The main blade of a panel saw is belt-driven from a 13.5 kW motor at 2,900 rpm. Design the pulley on the motor's shaft.

Axial positions are from the motor's flange face.

- Blade speed about 4,500 rpm; the driven pulley is 100 mm across.
- Belt: PK section, eight ribs, centred at 52 mm.
- Shaft: 38 mm, from a shoulder at 5 mm to its end at 60 mm, with a 10 mm key that stands 3 mm proud from 7 to 57 mm. An M10 thread in the end takes a screw and a 48 mm washer.
- A fixed plate fills the space from 12 to 32 mm. The shaft passes its 90 mm hole and shifts 8 mm either way to tension the belt.
- Another plate starts at 72 mm, with a window 170 mm wide.
- Torque 44 N·m, 108 N·m at starting.
- 60 a year.

2,900 rpm × 155/100 gives 4,495 rpm, so the pulley is 155 mm across. I turn it from C45 bar in two chuckings; a casting would need a pattern for 60 pieces a year.

The rim is 32 mm wide, from 36 to 68 mm, and carries eight grooves at 3.56 mm pitch. It clears the fixed plate by 4 mm. A narrower hub, 68 mm across, reaches back through that plate to the shaft's shoulder. With the motor shifted fully, 45 − 34 − 8 = 3 mm of clearance remains round it.

The pulley ends 8 mm beyond the shaft. The washer therefore presses on the pulley and clamps it against the shoulder, and not on the shaft's end.

A 10 mm keyway runs right through, which suits broaching. At starting, 108 N·m on a 19 mm radius puts 5.7 kN on 3 × 50 mm of key flank, or 38 MPa.

The model, in CadQuery:

```python
"""Main motor pulley. The motor's flange face lies at z = -138, and its shaft points toward -z."""

import math
import cadquery as cq

RAIL_HEIGHT = 40
CARRIAGE_X = (-230, -210)
SLIDE_X = (CARRIAGE_X[1] + RAIL_HEIGHT, CARRIAGE_X[1] + RAIL_HEIGHT + 20)
MAIN_PULLEY = 155
PULLEY_X = (-206, -174)
MOTOR_PLATE_X = (SLIDE_X[1], SLIDE_X[1] + 12)
RIBS, RIB_PITCH, RIB_DEPTH, RIB_ROOT, RIB_ANGLE = 8, 3.56, 3.2, 0.8, 40  # ISO 9982, section PK
RIBS_X = [sum(PULLEY_X) / 2 + (k - (RIBS - 1) / 2) * RIB_PITCH for k in range(RIBS)]
MOTOR_SHAFT, MOTOR_KEY = 38, 10  # frame 132, short shaft


def keyway(bore, width, zs):
    """DIN 6885 keyway in a hub."""
    return (
        cq.Workplane("XY", origin=(0, 0, zs[0]))
        .box(bore / 2 + 3.3, width, zs[1] - zs[0], centered=(False, True, False))
    )


def belt_grooves(body, d):
    mouth = RIB_ROOT / 2 + (RIB_DEPTH + 0.2) * math.tan(math.radians(RIB_ANGLE / 2))
    root, rim = d / 2 - RIB_DEPTH, d / 2 + 0.2
    for z in RIBS_X:
        groove = (
            cq.Workplane("XZ")
            .polyline([(root, z - RIB_ROOT / 2), (rim, z - mouth), (rim, z + mouth), (root, z + RIB_ROOT / 2)])
            .close()
            .revolve(360, (0, 0), (0, 1))
        )
        body = body.cut(groove)
    return body


def motor_pulley(d, shaft, key):
    bore, shoulder = shaft + 0.02, MOTOR_PLATE_X[1] - 5
    body = (
        cq.Workplane("XY", origin=(0, 0, PULLEY_X[0]))
        .circle(d / 2)
        .extrude(PULLEY_X[1] - PULLEY_X[0])
        .faces(">Z").edges().chamfer(0.5)
        .faces(">Z").workplane()
        .circle((shaft + 30) / 2)
        .extrude(shoulder - PULLEY_X[1])
        .faces(">Z").workplane()
        .hole(bore)
        .faces("<Z or >Z").edges().chamfer(0.5)
    )
    body = body.cut(keyway(shaft, key, (PULLEY_X[0], shoulder)))
    return belt_grooves(body, d)


result = motor_pulley(MAIN_PULLEY, MOTOR_SHAFT, MOTOR_KEY)
```
